Shelves in a gas-tight cabinet hang on clips, and the clips hook into uprights on the chamber's walls.

- Chamber height: 1,716 mm. Shelves adjust in steps of 50 mm or less over nearly all of it.
- The clips' backs rest on a flat face 25 mm from the wall.
- A clip is 11.4 mm wide, with two cheeks 1.52 mm thick. Each cheek has two hooks, 30 mm apart and 11 mm high. They reach 6 mm behind the face, hang 5 mm down behind it and leave a gap of 1.9 mm for its sheet.
- Load on one clip: 250 N down, which also pulls its upper hooks forward with up to 197 N. Five clips may hang on one upright.
- The wall must not be pierced.
- Dry nitrogen at room temperature; earthed.
- 2,100 a year.

The hooks need a hollow behind a thin face, and the wall must stay whole. A hat section does both: a slotted face 50 mm wide, two legs that hold it 25 mm off the wall, and a 14 mm lap on each side for spot welds.

The slots are 12 x 12 mm. That passes the 11.4 mm clip with 0.3 mm on each side, and the 11 mm hooks with 1 mm in height. Their pitch of 30 mm matches the hooks and is also the shelf step. All 54 slots are equal, so one square tool in a turret punch makes them before the strip is folded.

The sheet is 304, 1.21 mm thick, and fits the hooks' 1.9 mm gap. If one pair of hooks takes all the weight, it presses on the slot's edge with 250 / (2 x 1.52 x 1.21) = 68 MPa. How far the face bends under the forward pull is to be load-tested.

A length of 1,700 mm leaves 16 mm free below the roof.

CAD program (CadQuery, mm):

```python
"""Upright. Its slotted face lies at y = 0 and the wall toward +y."""

import cadquery as cq

T = 1.21
LONG_R = 2.4  # inside radius of all four bends
BASE = 94
FLANGE = 18
FLOOR_Z = BASE + FLANGE
SPOT_LAP = 14
UPRIGHT_W = 50
UPRIGHT_D = 25
UPRIGHT_L = 1700
SLOT, SLOT_PITCH, SLOTS, FIRST_SLOT = 12, 30, 54, 190 - FLOOR_Z

x, y = UPRIGHT_W / 2, UPRIGHT_D
outer_r = LONG_R + T

# Half of the channel with its outward lip, mirrored to the full section
upright = (
    cq.Workplane("XY")
    .moveTo(0, 0)
    .lineTo(x - outer_r, 0)
    .tangentArcPoint((x, outer_r), relative=False)
    .lineTo(x, y - outer_r)
    .tangentArcPoint((x + LONG_R, y - T), relative=False)
    .lineTo(x + SPOT_LAP, y - T)
    .lineTo(x + SPOT_LAP, y)
    .lineTo(x + LONG_R, y)
    .tangentArcPoint((x - T, y - outer_r), relative=False)
    .lineTo(x - T, outer_r)
    .tangentArcPoint((x - outer_r, T), relative=False)
    .lineTo(0, T)
    .close()
    .extrude(UPRIGHT_L)
    .mirror("YZ", union=True)
)

slots = (
    cq.Workplane("XZ")
    .pushPoints([(0, FIRST_SLOT + i * SLOT_PITCH) for i in range(SLOTS)])
    .rect(SLOT, SLOT)
    .extrude(-T)
)

result = upright.cut(slots)
```
